Design the plug that closes whichever of two grease outlets is not in use. Both are straight 1/8-27 NPSI ports, 10.25 mm over the thread and 9.49 mm in pitch diameter, drilled 9 mm, in an aluminium casting.

Measured from the port's face, one thread is 15 mm deep and the other 8.5 mm. Below each, the 9 mm hole narrows to a 6.3 mm throat whose sharp edge lies 17.3 mm down in the first port and 10.8 mm in the second. The same plug must seal in either port and stay below the face.

Grease presses from the throat at 207 bar. Users will move the plug now and then with a common hand key. Yearly need: 50,000.

A thread alone would have to be wedged or sealed at every move, so I let the plug seal on the throat's edge. A 90 degree cone running from 7.6 to 5 mm meets the 6.3 mm edge about midway. Pressure there pushes with 31.2 mm² × 20.7 MPa = 645 N, which 5.5 mm of thread, nearly six turns, carries easily.

The thread must run freely down a long port, so it is 10 mm over the crests with a 9.39 mm pitch diameter, 0.1 mm under the port's. Below it the body narrows to 7.6 mm and clears the 9 mm hole. At 9.96 mm overall, the plug seats with its top 8 mm down in the deep port and 1.5 mm down in the shallow one.

A 4.76 mm hexagon socket, 4 mm deep, takes a 3/16 inch key. The plug is cold headed in C10C with a rolled thread, then blackened.

The model, in CadQuery:

```python
"""Outlet plug, nose down. z = 0 is its own top, which seats 8 mm below the face of the deep port and 1.5 mm below that of the shallow one."""

from math import radians, tan
import cadquery as cq

NPSI_DRILL = 9
PLUG_D = 10  # 1/8-27 NPSM class 2A, pitch diameter 9.39, on which the plug runs freely down either port to its seat
JIG_POINT = tan(radians(31))
FRONT_THREAD = 15
TAP_ROOM = 1.5
THROAT = 6.3
PLUG_DEEP, PLUG_THREAD, PLUG_NOSE, PLUG_TIP = 8, 5.5, 7.6, 5  # the idle outlet's plug lies below the open threads, its cone tight on the seat
PLUG_KEY, PLUG_SOCKET = 4.76, 4  # 3/16 inch key
PLUG_L = FRONT_THREAD + TAP_ROOM + (NPSI_DRILL - THROAT) / 2 * JIG_POINT - PLUG_DEEP + (THROAT - PLUG_TIP) / 2


def plug_nose():
    """Corners (r, z) of the plug below its thread; the 90 degree cone seats in either outlet."""
    r, tip = PLUG_NOSE / 2, PLUG_TIP / 2
    return [(r, r - PLUG_D / 2 - PLUG_THREAD), (r, r - tip - PLUG_L), (tip, -PLUG_L), (0, -PLUG_L)]


plug = (
    cq.Workplane("XZ")
    .polyline([(0, 0), (PLUG_D / 2, 0), (PLUG_D / 2, -PLUG_THREAD), *plug_nose()])
    .close()
    .revolve(360, (0, 0, 0), (0, 1, 0))
)
socket = (
    cq.Workplane("XY")
    .transformed(rotate=(0, 0, 30))
    .polygon(6, PLUG_KEY, circumscribed=True)
    .extrude(-PLUG_SOCKET)
)
plug = plug.cut(socket)

result = plug
```
